A robot arm stands on this plate, which is also the lid of the control cabinet below.
- Datum: the arm's axis and the plate's top.
- Arm foot: 214 in diameter, eight M8 screws on a 192 circle, the first at 22.5°; they reach 15 mm below the top. A 6 mm dowel at (0, 80).
- The arm's cable drops through the centre, in a 60 mm grommet.
- Four posts carry the plate from below at (±250, ±115), each with an M12 thread.
- An antenna with an M16 stud at (0, 310).
- The cabinet's sheet top has a 692 hole round the plate and seams along x out to the cabinet's walls at ±388.5. Its underside is 5 mm below the datum and must seal against this part on 3 mm foam, squeezed to 2.
- Worst moment, an emergency stop: 660 N m, any direction.
- 120 a year.

The screws need thread, and 15 mm of aluminium gives the M8s their full reach. Each pulls 4 × 660/(8 × 0.192) = 1,720 N at worst. Tipped sideways, the posts react with 660/0.5 = 1,320 N, which bends the plate at the foot's edge, 143 mm away. Over a strip as wide as the foot that is 6 × 189,000/(214 × 15²) = 24 MPa, little for 6061-T6. Tipped fore and aft, it twists at about 21.

The plate is laser cut, then routed, drilled and tapped. The visible disc is 690 across, 1 mm clear of the sheet. Outside it a ledge, 8 mm thick and 716 across, passes under the sheet and carries the foam 2 mm below it. Two ears, 30 wide and 772 over their ends, do the same under the seams.

The post holes are countersunk, so the top stays flat for wiping. The dowel hole is 0.02 undersize to grip.

The model, in build123d:

```python
"""Deck. Its underside is z = 0, so the brief's datum, the plate's top, lies at z = 15."""

import math
from types import SimpleNamespace as Sizes
from build123d import *

PIN_GRIP = 0.02  # an undersize reamer for the hole that holds a dowel
LEAD = 0.5  # lead-in chamfer
CLEAR = {2.5: 2.9, 3: 3.4, 4: 4.5, 5: 5.5, 6: 6.6, 8: 9, 10: 11, 12: 13.5}
TOP_SHEET = 2
TOP_Z = 580
DECK_Z = 583
DECK_D, DECK_T, DECK_HOLE = 690, 15, 60  # thickness and cable hole
LEDGE = Sizes(d=716, gap=2, ears=(772, 30))  # the deck reaches under the shell's top and its two seams, and carries their gasket
ANTENNA = Sizes(at=[(0, 310)], d=50, height=16, thread=16, pitch=1.5, stud=24, hole=16.5, nut=(22, 5))  # behind the arm's foot
WALL_X = 250
POST_Y = 115
POSTS = [(x, y) for x in (-WALL_X, WALL_X) for y in (-POST_Y, POST_Y)]
SHOULDER_HEIGHT = 278
SEAM = 1  # gap between a housing and the link that it turns
SHIELD_T = 7
READER_T = 8.5
CASE_SCREWS, SPLINE_SCREWS = 12, 16  # as the gear sets are drilled
GUIDE = 2  # thickness of the encoder reader's plate, whose bore centres the hollow shaft's tail
ENCODER = Sizes(gap=0.5, width=5, screw=(2.5, 4), angles=(180, 270))
TUBE_LIP = 1.5  # the hollow shaft bottoms on it in the output flange, which sets the output encoder's air gap


def drive_size(**given):
    """One size of joint drive. Levels run along its axis from the seat in the housing, + toward the output."""
    s = Sizes(**given)
    s.z_hat = s.flange + s.hat
    s.z_race = s.z_hat + s.race_width
    s.z_spline = s.z_race + s.spline_width
    s.z_out = s.z_spline + s.output_t
    s.z_stack = -1 - s.winding
    s.z_rear = s.z_stack - s.stack - s.winding - 3
    s.z_shield = s.z_rear - SHIELD_T
    s.z_hub = s.z_shield - s.brake_length - 0.5
    s.z_reader = s.z_shield - s.spacer
    s.z_board = s.z_reader - READER_T
    s.z_ring = s.z_reader - GUIDE - ENCODER.gap
    s.z_heads = s.z_race + s.screw + 0.5
    s.z_pocket = s.z_spline + s.nose[2] + 0.6
    s.output_d = s.spline_d + 4
    s.hat_bore = s.carrier_d - 2
    s.hat_spigot = s.hat_bore + 4
    s.tube_seat = s.tube[0] - 0.5
    s.z_lip = s.z_out - TUBE_LIP
    s.link_bore = s.tube[1] + 13
    s.reader_r = s.nose[0] / 2 + 8
    s.signal_r = s.reader_r + 8
    s.case_holes = ring_of(s.case_circle, CASE_SCREWS, 180 / CASE_SCREWS)
    s.tack_holes = ring_of(s.case_circle, 2, 0)
    s.spline_holes = ring_of(s.spline_circle, SPLINE_SCREWS, 180 / SPLINE_SCREWS)
    s.link_holes = ring_of(s.link_circle, s.link_count, 180 / s.link_count)
    s.dowel_hole = [(-s.link_circle / 2, 0)]
    s.spacer_holes = ring_of((s.carrier_d + s.stator_d) / 2 - 1, 4, 45)
    s.brake_holes = ring_of(s.brake_d - 7, 3, 90)
    s.sockets = ring_of(2 * s.socket_r, 4, 0)[:3]
    return s


def ring_of(d, count, start):
    """Places on a bolt circle."""
    return [(d / 2 * math.cos(math.radians(start + 360 * k / count)), d / 2 * math.sin(math.radians(start + 360 * k / count))) for k in range(count)]


LARGE = drive_size(size=32, ratio=120, d=142, case_circle=132, screw=5, case_screw=45, tack_screw=35, spline_screw=35, sink=14, ring=20, flange=8.5, hat=3.6,
                   race_width=24.4, race_bore=88, race_d=113, seal=(122, 4), flex_d=81, flex_t=0.8, spline_d=110, spline_width=14, spline_circle=100,
                   output_t=15, link_circle=80, link_count=12, link_thread=6, link_screw=25, web=12, dowel=(5, 12), carrier_d=120, stator_d=104, stator_bore=63,
                   stack=34, winding=6, bearing=(40, 52), nose=(35, 47, 7), hub_d=37, shaft_bore=26, tube=(24, 20), ring_seat=22, sleeve=18, brake_d=86, brake_length=19,
                   brake_screw=25, spacer=25, lead=5, socket_r=42, pole_pitch=11, core=6, plug_r=56, seam_seal=(143, 150, 4), rated=281, peak=450, speed=120)


def cap_size(r, height, opening, screw, screw_r, count=2):
    return Sizes(r=r, height=height, opening=opening, screw=screw, holes=ring_of(2 * screw_r, count, 90), lip=2 * screw + 4, thread=2 * screw)


SHOULDER = Sizes(drive=LARGE, r=82, front_r=80.5, leg_r=79.9, leg_end_r=80, leg=200, front=88, rear=80, slant=8, blend=16, wall=6, cap=cap_size(82, 13, 64, 4, 71, 4))
FOOT = Sizes(r=107, plinth=17, sweep=160, height=SHOULDER_HEIGHT - SHOULDER.leg - SEAM, room_r=60, bolts=ring_of(192, 8, 22.5), scallop=17, seat=10,
             dowel=[(0, 80)], socket_z=17, socket_flat=98, vent_z=9, vent_angle=-45)


def broken(points):
    """A profile of (r, z) corners, with a chamfer in place of each corner marked "c"."""
    out = []
    for before, corner, after in zip(points[-1:] + points, points, points[1:] + points[:1]):
        if corner[-1] == "c":
            for other in (before, after):
                k = LEAD / math.dist(corner[:2], other[:2])
                out.append((corner[0] + k * (other[0] - corner[0]), corner[1] + k * (other[1] - corner[1])))
        else:
            out.append(corner)
    return out


def outline_of(points, plane=Plane.XY):
    """A face through the corners; a third number is the radius of the arc that arrives at its corner."""
    with BuildSketch(plane) as sketch:
        with BuildLine():
            for a, b in zip(points, points[1:] + points[:1]):
                RadiusArc(a[:2], b[:2], b[2]) if len(b) > 2 else Line(a[:2], b[:2])
        make_face()
    return sketch.sketch


def turned(profile, at=Location(), mode=Mode.ADD):
    """Revolves an (r, z) profile about the z axis of a frame."""
    revolve(at * outline_of(broken(profile), Plane.XZ), Axis.Z.located(at), mode=mode)


def band(bore, d, z0, z1):
    """The profile of a plain ring."""
    return [(bore / 2, z0), (d / 2, z0), (d / 2, z1), (bore / 2, z1)]


def drill(places, d, top, depth, at=Location()):
    """Holes down from the level top."""
    with Locations(*[at * Pos(x, y, top) for x, y in places]):
        Cylinder(d / 2, depth, align=(Align.CENTER, Align.CENTER, Align.MAX), mode=Mode.SUBTRACT)


def countersink(places, size, top, at=Location()):
    """Seats for ISO 10642 heads."""
    with Locations(*[at * Pos(x, y, top) for x, y in places]):
        Cone(size / 2, 1.12 * size, 0.62 * size, align=(Align.CENTER, Align.CENTER, Align.MAX), mode=Mode.SUBTRACT)


def deck_blank():
    with BuildSketch() as sketch:
        Circle(LEDGE.d / 2)
        RectangleRounded(*LEDGE.ears, 5)
        Circle(DECK_HOLE / 2, mode=Mode.SUBTRACT)
        with Locations(*ANTENNA.at):
            Circle(ANTENNA.hole / 2, mode=Mode.SUBTRACT)
    return sketch.sketch


LEDGE_T = DECK_T - (DECK_Z - TOP_Z) - TOP_SHEET - LEDGE.gap

with BuildPart() as deck:
    extrude(deck_blank(), amount=DECK_T)
    turned(band(DECK_D, LEDGE.ears[0] + 2, LEDGE_T, DECK_T), mode=Mode.SUBTRACT)
    drill(POSTS, CLEAR[12], DECK_T, DECK_T)
    countersink(POSTS, 12, DECK_T)
    drill(FOOT.bolts, 8, DECK_T, DECK_T)
    drill(FOOT.dowel, 6 - PIN_GRIP, DECK_T, DECK_T)

result = deck.part
```
